- Holds the bearing of a belt-driven brush on the face of its arm, and moves to tension the belt.
- Datum: the arm's face. The bearing, 25 × 37 × 10, lies directly on it; the arm's opening there is Ø32.
- A circlip on the shaft, 10.1 to 11.3 mm from the face, sweeps Ø32.6.
- The brush's hub turns from 13.5 mm outward, and can float 0.5 mm from there toward the arm.
- Four M4 threads in the arm on a 70 mm circle, one of them on the line to the motor. Button heads are Ø7.6.
- Travel: 1.5 mm either way along that line. A Ø16 cam, 5 mm thick, pushes from the motor's side; its centre is 49 mm from the bearing's axis at mid travel.
- Load: 460 N of belt pull and 6.3 N m of tilt. The outer ring must not turn or creep.
- Spray water. 300 a year.

The cup has to grip the outer ring, slide, and stay under 13 mm high, where the hub's float ends. It is 12 mm high, which leaves at least 1 mm to the turning hub.

The seat is Ø36.98 and 10 mm deep, a light press on the 37 mm ring. A 2 mm lip of Ø34 closes the far side. The ring is trapped between that lip and the arm's face without a retainer of its own, and the circlip turns inside the lip with 0.7 mm to spare.

The flange is Ø82, so its rim is the surface that the cam pushes: 49 − 8 = 41 mm. At 6 mm it is thicker than the cam. Four slots, 4.5 mm wide with 3 mm between end centres, give the travel. The boss is Ø46, which leaves a 4.5 mm wall round the bearing and room for the screw heads.

6061 is turned from the seat's side, so seat and mounting face are true to each other. The slots are milled afterwards.

The part in build123d (millimetres):

```python
"""Drive cup."""

import math
from build123d import *

CLEAR = {3: 3.4, 4: 4.5, 5: 5.5, 6: 6.6, 8: 9, 10: 11, 12: 13}
LEAD_IN = 0.5
BEARINGS = {"6805": (25, 28.8, 37, 7), "3805": (25, 28.8, 37, 10), "6004": (20, 27, 42, 12), "6001": (12, 17.1, 28, 8)}  # bore, inner ring, outside, width
CIRCLIP_D = 23.9
CIRCLIP_GROOVE = 1.3
CIRCLIP_PLAY = 0.1
CIRCLIP_ROOM = 34
WHEEL_R, WHEEL_W, LUG_GROOVE, RIM_BORE, WHEEL_SEAT = 57, 100, 15, 104, 20
WHEEL_HUB_D = 48
WHEEL_FLANGE = (68, 3)
PLATE_T = 8
PLATE_IN = 53.5
PLATE_OUT = PLATE_IN + PLATE_T
ROD_D = 40
ROD_WALL = 2
ROD_END = 8
ROLLER_R = 21
HOUSING_D = 44
FLANGE_L = 14
SLEEVE_D = 14
SEAT_D = 28
DRUM_WEB = 17.5
MOTOR_FLANGE = (80, 6)
MOTOR_SHAFT = 14
TRACK_PILOT = 40
ARM_T = 15
LID_T = 2
POCKET_DEEP = 12
BOSS_D = 28
BOSS_L = 14
ADAPTER_T = 10
BRACKET_T = 8
PIVOT_GAP = 4
PIVOT_FLOAT = 2  # a module is located at its driven arm alone; the idle arm's pin floats by this much either way, for the 1.5 by which frame and module may differ
TUBE_SPIGOT = 4
PIN_D = 16
PIN_OUT = 46
PIVOT_COLLAR_L = 45
CUP_D, CUP_PCD, CUP_FLANGE, CUP_T, CUP_BOSS = 82, 70, 6, 9, 46
DRIVE_WIDER = BEARINGS["3805"][3] - BEARINGS["6805"][3]
JOURNAL_D = 25.01  # m5: the inner rings turn under a standing load, so they are pressed on, with retaining compound to keep water out of the fit
TAKE_UP = 1.5
PULLEY_W = 10
PULLEY_D = 49.8
RIM_D, RIM_T, BELT_WAY = 53, 1, 9.5  # the two pulleys have their rims on opposite sides, and guide the belt between them
BRUSH_RIM_T = 0.8  # with this rim, and teeth no longer than the belt's way, the brush pulley clears lid and floor in an arm of thin or thick plate (EN 485-3)
PULLEY_L, BRUSH_PULLEY_L = RIM_T + PULLEY_W, BRUSH_RIM_T + BELT_WAY
PULLEY_Z = POCKET_DEEP - RIM_T - BRUSH_PULLEY_L
BRUSH_L = 1450
CORE_D = 62
CORE_BORE = 44
CORE_GAP = 15
HUB_FLANGE, HUB_SPIGOT, HUB_PLAY, NECK_D = 4, 20, 0.5, 28.5  # HUB_PLAY lies at each face of a flange: the cores float by 2, so nothing clamps the bearings
NECK_L = CORE_GAP - HUB_FLANGE - 2 * HUB_PLAY
END_HUB_IN, V_RING_L, V_RING_SEAT = 45, 6, (27, 5)  # the V-ring sits in a groove of the brush pulley's neck, which its bearing holds both ways
SHAFT_L = 1370
SWIVEL_SQUARE = 46
SWIVEL_BLOCK = 15
SWIVEL_D = 43
SWIVEL_L = 59
BEARING_SPAN = 40
CAP_D = 38
CAP_SPIGOT = 12
CAP_L = 29
STEM_D, STEM_SEALS, SEAL_GROOVE, SPINDLE_Z = 16, (1.5, 6), (12.7, 2.65), -3
SPINDLE_FLATS = 11
BOOM_D = 28
BOOM_WALL = 3
SEAL_NECK = 3.15
SEAL_NECK_D = 21.7
SEAL_LAND, SEAL_LAND_D = 2, 24.8  # a land behind the O-ring keeps it past the lead-in cone at the mouth of its bore
SEAL_SEAT = SEAL_NECK + SEAL_LAND
BOOM_END, BOOM_SPIGOT, BOOM_END_BORE = 50, 10, 16  # the tube is too long for the lathe, so the nipple's seat is a turned end, welded on and dressed flush
BOOM_THREAD, SPINDLE_THREAD_L, NIPPLE_THREAD_L = (24, 1.5), 14, 12
LOWER_SEAT, UPPER_SEAT = CAP_SPIGOT - SPINDLE_Z, SWIVEL_L - SPINDLE_Z  # where the spindle's bearings begin and end
SPINDLE_HEAD = UPPER_SEAT + 1 + SPINDLE_FLATS
NIPPLE_COLLAR, NIPPLE_SEAL, NIPPLE_GROOVE = 35, 51.5, (11.4, 3.15)
NIPPLE_IN, SPINDLE_L = NIPPLE_THREAD_L + SEAL_SEAT, SPINDLE_HEAD + SEAL_SEAT + SPINDLE_THREAD_L
SEAT_6805, SEAT_6004, SEAT_6001 = (round(BEARINGS[size][2] - 0.02, 2) for size in ("6805", "6004", "6001"))
SLIDING_SEAT, DRIVE_END_PLAY = BEARINGS["6805"][2], 0.5


def journal(z, size):
    """The steps of a brush bearing's seat that begins at z, with its circlip's groove."""
    width = BEARINGS[size][3]
    groove = z + width + CIRCLIP_PLAY
    return [(NECK_D, z), (JOURNAL_D, groove), (CIRCLIP_D, groove + CIRCLIP_GROOVE), (JOURNAL_D, z + width + NECK_L - BEARINGS["6805"][3])]


def cup_steps(wider):
    return [(CUP_D, CUP_FLANGE), (CUP_BOSS, CUP_T + wider)], [(SEAT_6805, BEARINGS["6805"][3] + wider), (CIRCLIP_ROOM, CUP_T + wider)]


def pin_steps(play):
    return [(24, 4), (PIN_D + 0.04, 4 + ADAPTER_T), (PIN_D - 0.15, 4 + ADAPTER_T + PIVOT_GAP + BRACKET_T + play + PIN_OUT)], []


def bush_steps(play):
    flange = PIVOT_GAP - play
    return [(28, flange), (20.06, flange + BRACKET_T)], [(PIN_D, flange + BRACKET_T)]


DRIVE_NECK, V_RING_HEEL = NECK_L + LID_T + PULLEY_Z, NECK_L - V_RING_L
TURNED = {
    "Plate spacer": ([(20, 2 * PLATE_IN)], []),
    "Rod sleeve": ([(SLEEVE_D - 0.02, 6), (24, 6 + 2 * PLATE_IN), (SLEEVE_D - 0.02, 12 + 2 * PLATE_IN)], [(10.5, 12 + 2 * PLATE_IN)]),
    "Track wheel": ([(2 * WHEEL_R, (WHEEL_W - LUG_GROOVE) / 2), (100, (WHEEL_W + LUG_GROOVE) / 2), (2 * WHEEL_R, WHEEL_W)],
                    [(RIM_BORE, WHEEL_W / 2 - WHEEL_SEAT + WHEEL_FLANGE[1]), (WHEEL_HUB_D, WHEEL_W / 2 + WHEEL_SEAT), (RIM_BORE, WHEEL_W)]),
    "Wheel hub": ([WHEEL_FLANGE, (WHEEL_HUB_D - 0.05, 2 * WHEEL_SEAT)], [(SEAT_6004, 12), (36, 2 * WHEEL_SEAT - 12), (SEAT_6004, 2 * WHEEL_SEAT)]),
    "Wheel sleeve": ([(26, 2 * WHEEL_SEAT - 24)], [(20.1, 2 * WHEEL_SEAT - 24)]),
    "Centre axle": ([(26, PLATE_IN - WHEEL_SEAT), (19.99, 2 * PLATE_IN)], []),
    "Idler axle": ([(10, 23.5), (26, 77 - WHEEL_SEAT), (19.99, 130.5), (10, 154)], []),
    "Wheel spacer": ([(26, PLATE_IN - WHEEL_SEAT)], [(20.1, PLATE_IN - WHEEL_SEAT)]),
    "Support roller": ([(2 * ROLLER_R, (WHEEL_W - LUG_GROOVE) / 2), (30, (WHEEL_W + LUG_GROOVE) / 2), (2 * ROLLER_R, WHEEL_W)],
                       [(SEAT_6001, 8), (25, 92), (SEAT_6001, WHEEL_W)]),
    "Roller axle": ([(9.9, PLATE_T), (16, 11.5), (11.99, 115), (9.9, 2 * PLATE_OUT)], []),
    "Roller sleeve": ([(16, WHEEL_W - 16)], [(12.2, WHEEL_W - 16)]),
    "Roller spacer": ([(16, 3.5)], [(12.1, 3.5)]),
    "Drive shaft": ([(JOURNAL_D, 17.5), (28.5, 40), (36, 46), (SEAT_D - 0.04, 95.5), (JOURNAL_D, 131.5)], [(MOTOR_SHAFT, 23), (20, 32)]),
    "Drive drum": ([(2 * WHEEL_R, (WHEEL_W - LUG_GROOVE) / 2)], [(SEAT_D, DRUM_WEB), (RIM_BORE, (WHEEL_W - LUG_GROOVE) / 2)]),
    "Drive spacer": ([(36, 26.1), (28.5, 28.1)], [(25.1, 28.1)]),  # leaves 0.4 of end play
    "Motor flange": ([(HOUSING_D - 0.02, PLATE_T), (MOTOR_FLANGE[0], PLATE_T + FLANGE_L)], [(SLIDING_SEAT, 7), (32, 18.5), (TRACK_PILOT, PLATE_T + FLANGE_L)]),
    "Bearing cap": ([(HOUSING_D - 0.02, PLATE_T), (66, PLATE_T + 5)], [(SLIDING_SEAT, 7 + DRIVE_END_PLAY), (32, 9)]),
    "Rod end": ([(ROD_D, ROD_END), (ROD_D - 2 * ROD_WALL - 0.3, 28)], []),
    "Arm spacer": ([(BOSS_D, BOSS_L)], [(10.5, BOSS_L)]),
    "Tube end": ([(15.8, TUBE_SPIGOT), (BOSS_D, TUBE_SPIGOT + BOSS_L)], [(12, TUBE_SPIGOT + BOSS_L)]),
    "Pivot pin": pin_steps(0),
    "Float pin": pin_steps(PIVOT_FLOAT),
    "Pivot bush": bush_steps(0),
    "Float bush": bush_steps(PIVOT_FLOAT),
    "Pivot collar": ([(26, PIVOT_COLLAR_L)], [(PIN_D, PIVOT_COLLAR_L)]),
    "Bearing cup": cup_steps(0),
    "Drive cup": cup_steps(DRIVE_WIDER),
    "Core hub": ([(CORE_D, HUB_FLANGE), (CORE_BORE - 0.2, HUB_FLANGE + HUB_SPIGOT)], []),
    "Idle sleeve": (journal(NECK_L + LID_T + ARM_T, "6805"), []),
    "End hub": ([(CORE_BORE - 0.2, END_HUB_IN), (CORE_D, END_HUB_IN + HUB_FLANGE)],
                [(20, END_HUB_IN - (BRUSH_L - SHAFT_L) / 2), (9, 13), (36, END_HUB_IN + HUB_FLANGE)]),  # its nut draws it onto the shaft's end
    "Motor pulley": ([(RIM_D, RIM_T), (PULLEY_D, PULLEY_L)], [(MOTOR_SHAFT, PULLEY_L)]),
    "Brush pulley": ([(NECK_D, V_RING_HEEL), (V_RING_SEAT[0], V_RING_HEEL + V_RING_SEAT[1]), (NECK_D, DRIVE_NECK), (RIM_D, DRIVE_NECK + BRUSH_RIM_T), (PULLEY_D, DRIVE_NECK + BRUSH_PULLEY_L),
                      *journal(NECK_L + LID_T + ARM_T, "3805")], []),
    "Swivel housing": ([(SWIVEL_D, SWIVEL_L - SWIVEL_BLOCK), (1.5 * SWIVEL_SQUARE, SWIVEL_L)],
                       [(CAP_D, CAP_SPIGOT), (SEAT_6805, CAP_SPIGOT + 7), (33, CAP_SPIGOT + BEARING_SPAN), (SEAT_6805, SWIVEL_L)]),
    "Swivel cap": ([(CAP_D - 0.05, CAP_SPIGOT), (48, CAP_L)], [(CIRCLIP_ROOM, 4), (STEM_D, CAP_L - 3)]),
    "Swivel spindle": ([step for z in STEM_SEALS for step in ((STEM_D - 0.1, z), (SEAL_GROOVE[0], z + SEAL_GROOVE[1]))]
                       + [(STEM_D - 0.1, LOWER_SEAT - 3.5), (24.99, LOWER_SEAT - CIRCLIP_PLAY - CIRCLIP_GROOVE), (CIRCLIP_D, LOWER_SEAT - CIRCLIP_PLAY), (24.99, UPPER_SEAT - 7),
                          (25.01, UPPER_SEAT), (NECK_D, UPPER_SEAT + 1), (35, SPINDLE_HEAD), (SEAL_LAND_D, SPINDLE_HEAD + SEAL_LAND), (SEAL_NECK_D, SPINDLE_HEAD + SEAL_SEAT), (BOOM_THREAD[0], SPINDLE_L)],
                       [(9, SPINDLE_L)]),
    "Boom end": ([(BOOM_D - 2 * BOOM_WALL - 0.3, BOOM_SPIGOT), (BOOM_D, BOOM_SPIGOT + BOOM_END)], [(BOOM_END_BORE, BOOM_SPIGOT + BOOM_END)]),
    "Hose nipple": ([(BOOM_THREAD[0], NIPPLE_THREAD_L), (SEAL_NECK_D, NIPPLE_THREAD_L + SEAL_NECK), (SEAL_LAND_D, NIPPLE_IN), (32, NIPPLE_COLLAR), (17, 42), (13.5, 45.15), (17, 47.5), (15.8, NIPPLE_SEAL),
                     (NIPPLE_GROOVE[0], NIPPLE_SEAL + NIPPLE_GROOVE[1]), (15.8, 57)], [(8, 57)]),  # the plug of a 1/2 inch garden quick coupling, Gardena pattern: nose 15.8, O-ring 10.5 x 2.7
}


def polar(r, angle, z=0):
    return Vector(r * math.cos(math.radians(angle)), r * math.sin(math.radians(angle)), z)


def ring_of(r, count, start=0):
    return [tuple(polar(r, start + 360 * k / count))[:2] for k in range(count)]


def contour(steps, sign):
    """The (r, z) corners of a row of steps, with a lead-in at both ends and on each high shoulder that faces an end. sign: 1 outside, -1 inside."""
    points, start = [], 0
    sizes = [sign * d / 2 for d, _ in steps]
    for k, (d, end) in enumerate(steps):
        r, lead = d / 2, min(LEAD_IN, (end - start) / 4)
        first = k == 0 or sizes[k] - sizes[k - 1] >= 1.9 and sizes[k] > max(sizes[:k])
        last = k == len(steps) - 1 or sizes[k] - sizes[k + 1] >= 1.9 and sizes[k] > max(sizes[k + 1:])
        points += [(r - sign * lead, start), (r, start + lead)] if first else [(r, start)]
        points += [(r, end - lead), (r - sign * lead, end)] if last else [(r, end)]
        start = end
    return points


def bore_contour(name):
    """A turned piece's inside, with the floor of a blind bore."""
    outside, inside = TURNED[name]
    if not inside:
        return [(0, 0), (0, outside[-1][1])]
    points = contour(inside, -1)
    if inside[-1][1] < outside[-1][1]:
        return points[:-2] + [(inside[-1][0] / 2, inside[-1][1]), (0, inside[-1][1]), (0, outside[-1][1])]
    return points


def half_section(points):
    with BuildSketch(Plane.XZ) as sketch:
        Polygon(*points, align=None)
    return sketch.sketch


def turned(name):
    return half_section(contour(TURNED[name][0], 1) + bore_contour(name)[::-1])


CUP_SCREWS = ring_of(CUP_PCD / 2, 4)


def cup_slots():
    with BuildSketch() as sketch:
        with Locations(*CUP_SCREWS):
            SlotCenterToCenter(2 * TAKE_UP, CLEAR[4])
    return sketch.sketch


name = "Drive cup"

with BuildPart() as part:
    revolve(turned(name), Axis.Z)
    extrude(cup_slots(), CUP_FLANGE, mode=Mode.SUBTRACT)

result = part.part
```
